We need a removable cover for the wrist of a surgical arm, 60 a year. It carries no load, but it gets wiped and splashed.

The datum is the wrist centre; sizes are (y, z). The casting's rim runs through (33, -90), (33, 28), (14, 60), (-22, 79) and (-70, 86), and the cover lies on the -y side. A silicone bead sits on the rim. It cures 1.8 mm high under the cover, which stands on shims for that, and needs 0.3 mm of squeeze afterwards.

The outside must carry on the casting's. In the middle plane it passes (-50, 72), (-59, 38), (-66, -2), (-54, -40), (-16, -59) and (26, -60), with half widths of 49, 55, 60, 62, 61 and 58.

M3 threads wait at x = 0, y = -43, z = 60, facing -y, and at x = ±44.5, y = 4, z = -27.8, facing straight out from the y axis. Each screw has a nylon sealing washer under its head, 5.6 mm across and 0.5 mm thick. Inside, a ring of radius 42 about the z axis starts at z = 70.

A doubly curved shell with screws in three directions would need a tool with slides. At 60 a year I print it in PA12 powder and paint it.

The wall is 2.5 mm, taken inward from the casting's own surface, so the outside runs on without a step. It also stays clear of the ring of radius 42. The edge stops 1.5 mm short of the rim, which squeezes the 1.8 mm bead by 0.3 mm.

The threads lie below the surface, so each screw gets an 8.4 mm boss from the casting's seat up to the skin. A 6 mm bore sinks the head, and 3 mm of plastic stays under it. The bosses stand on the casting, so tightening can't crush the bead. The one that faces -y sets the squeeze along y, but only near the top. Lower down the side screws pull across y, and just their grip holds the cover against the bead. Their 3.4 mm holes leave 0.2 mm of play each way, most of the 0.3 mm squeeze, so press the cover home toward +y while you tighten them.

The model, in build123d:

```python
"""Wrist cover."""

import math
from bisect import bisect
from functools import cache
from itertools import accumulate
from types import SimpleNamespace
from build123d import *

WRIST_Y = 61  # the wrist joint's seam lies at this y
SEAM = 0.5  # each link stops this short of a seam
COVER_WALL = 2.5
GASKET = 1.5
HEAD = ((45, 94.5, -45, 94.5, 45, 2, 2, .5), (49, 78, -50, 72, 49, 2, 2, .5), (52, 66, -59, 38, 55, 2.1, 2.3, .5), (54, 60, -66, -2, 60, 2.3, 2.8, .5),
        (55, 57, -54, -40, 62, 2.4, 2.7, .5), (56, 55, -16, -59, 61, 2.3, 2.3, .5), (58, 54, 26, -60, 58, 2.1, 2, .5), (WRIST_Y - SEAM, 53, WRIST_Y - SEAM, -53, 53, 2, 2, .5))
HEAD_SEAM = ((33, -90), (33, 28), (14, 60), (-22, 79), (-70, 86))
HEAD_SCREW, HEAD_LUGS = (0, -43, 60), SimpleNamespace(y=4, r=52.5, angle=122, width=9, thick=5.5)  # one screw along y, and two toward the y axis
COVER_BOSS = 8.4
COVER_BORE = 6
COVER_GRIP = 3


def broken(points):
    """An outline whose corners (a, b, chamfer) are cut off."""
    out = []
    for k, p in enumerate(points):
        if len(p) == 2:
            out.append(p)
            continue
        for q in (points[k - 1], points[(k + 1) % len(points)]):
            t = p[2] / math.dist(p[:2], q[:2])
            out.append((p[0] + (q[0] - p[0]) * t, p[1] + (q[1] - p[1]) * t))
    return out


def half_section(points):
    """The sketch of a round piece's half section, from its corners (r, z)."""
    return Face(Wire.make_polygon([(r, 0, z) for r, z in broken(points)]))


def round_body(place, *steps):
    """Stacked cylinders (diameter, from, to) about the z of a place."""
    side = [p for d, z0, z1 in steps for p in ((d / 2, z0), (d / 2, z1))]
    return place * Solid.revolve(half_section([(0, side[0][1]), *side, (0, side[-1][1])]), 360, Axis.Z)


def block(x0, x1, y0, y1, z0, z1):
    return Solid.make_box(x1 - x0, y1 - y0, z1 - z0, Plane((x0, y0, z0)))


def section(y0, z0, y1, z1, half, n0, n1, mid):
    """The two sides of one section of a link."""
    a, b = Vector(0, y0, z0), Vector(0, y1, z1)
    centre, points, ways = a + (b - a) * mid, [], []
    for end, n, way in ((a, n0, 1), (b, n1, -1)):
        turns = [k * math.pi / 200 for k in range(101)][::way]
        fine = [centre + (end - centre) * round(math.cos(t), 9) ** (2 / n) + Vector(half * math.sin(t) ** (2 / n), 0, 0) for t in turns]
        run = [0, *accumulate((q - p).length for p, q in zip(fine, fine[1:]))]
        for s in (run[-1] * k / 6 for k in range(6)):
            i = bisect(run, s) - 1
            points.append(fine[i] + (fine[i + 1] - fine[i]) * ((s - run[i]) / (run[i + 1] - run[i])))
        ways.append(Vector(way * run[-1] / 6, 0, 0))
    points.append(b)
    mirrored = [Vector(-p.X, p.Y, p.Z) for p in points[::-1]]
    return [Edge.make_spline(side, ends, parameters=list(range(13)), scale=False) for side, ends in ((points, ways), (mirrored, ways[::-1]))]


def even(rows, count):
    """Rows at even steps on a smooth curve through the given ones: a loft through uneven sections bulges."""
    steps = [(math.dist(a[:2], b[:2]) + math.dist(a[2:4], b[2:4])) / 2 for a, b in zip(rows, rows[1:])]
    rates = [[(v - u) / h for u, v in zip(a, b)] for a, b, h in zip(rows, rows[1:], steps)]
    slopes = [rates[0], *([(p * k + q * h) / (h + k) for p, q in zip(a, b)] for a, b, h, k in zip(rates, rates[1:], steps, steps[1:])), rates[-1]]
    out = []
    for i in range(count):
        s, k = i * sum(steps) / (count - 1), 0
        while k < len(steps) - 1 and s > steps[k]:
            s, k = s - steps[k], k + 1
        t, h = s / steps[k], steps[k]
        out.append([(1 + 2 * t) * (1 - t) ** 2 * a + t * (1 - t) ** 2 * h * p + t * t * (3 - 2 * t) * b + t * t * (t - 1) * h * q
                    for a, b, p, q in zip(rows[k], rows[k + 1], slopes[k], slopes[k + 1])])
    return out


@cache
def skin(rows, wall=0, count=32):
    """The smooth body through those rows; with wall, the room inside it."""
    turn = math.copysign(1, (rows[0][1] - rows[1][1]) * (rows[0][2] - rows[0][0]))
    rows, sections = even(rows, count), []
    for k, r in enumerate(rows):
        before, after = rows[max(k - 1, 0)], rows[min(k + 1, count - 1)]
        across, ends = Vector(r[2] - r[0], r[3] - r[1]), []
        for i, way in ((0, 1), (2, -1)):
            normal = Vector(before[i + 1] - after[i + 1], after[i] - before[i]).normalized() * (turn * way)
            inward = normal if 0 < k < count - 1 else across.normalized() * way
            ends += [r[i] + wall * inward.X, r[i + 1] + wall * inward.Y]
        sections.append(section(*ends, r[4] - wall, *r[5:]))
    sides = [Shell.make_loft([Wire([pair[k]]) for pair in sections]).face() for k in (0, 1)]
    return Solid(Shell([*sides, Face(Wire(sections[0])), Face(Wire(sections[-1]))])).fix()


def cover_side(seam, gap=0, reach=90):
    """All that lies on the cover's side of a seam, gap away from it."""
    points = [Vector(-reach, y - gap, z - gap * k / 4) for k, (y, z) in zip((0, 0, 1, 3, 4), seam)]
    far = [Vector(-reach, -130, points[-1].Z), Vector(-reach, -130, points[0].Z)]
    corners = [points[-1], *far, *points[:2]]
    curve = Edge.make_spline(points[1:], tangents=[Vector(0, 0, 1), (points[-1] - points[-2]).normalized()])
    return Solid.extrude(Face(Wire([*(Edge.make_line(a, b) for a, b in zip(corners, corners[1:])), curve])), (2 * reach, 0, 0))


TOWARD_COVER = Rot(90, 0, 0)
HEAD_SEATS = [Pos(*HEAD_SCREW) * TOWARD_COVER, *(Rot(0, way * HEAD_LUGS.angle, 0) * Pos(0, HEAD_LUGS.y, HEAD_LUGS.r) for way in (1, -1))]


@cache
def cover_shell(rows):
    return skin(rows).cut(skin(rows, COVER_WALL).cut(block(-99, 99, -120, 99, rows[0][1] - 2, 250), block(-99, 99, rows[-1][0] - 10, 99, -99, 250)))


rows = HEAD
seam = HEAD_SEAM
places = HEAD_SEATS

with BuildPart() as shell:
    add(cover_shell(rows))
    add(cover_side(seam, GASKET), mode=Mode.INTERSECT)
    for place in places:
        add(round_body(place, (COVER_BOSS, 0, 140)) & skin(rows, COVER_WALL / 2))
    add([round_body(place, (3.4, -1, COVER_GRIP), (COVER_BORE, COVER_GRIP, 140)) for place in places], mode=Mode.SUBTRACT)

result = shell.part
```
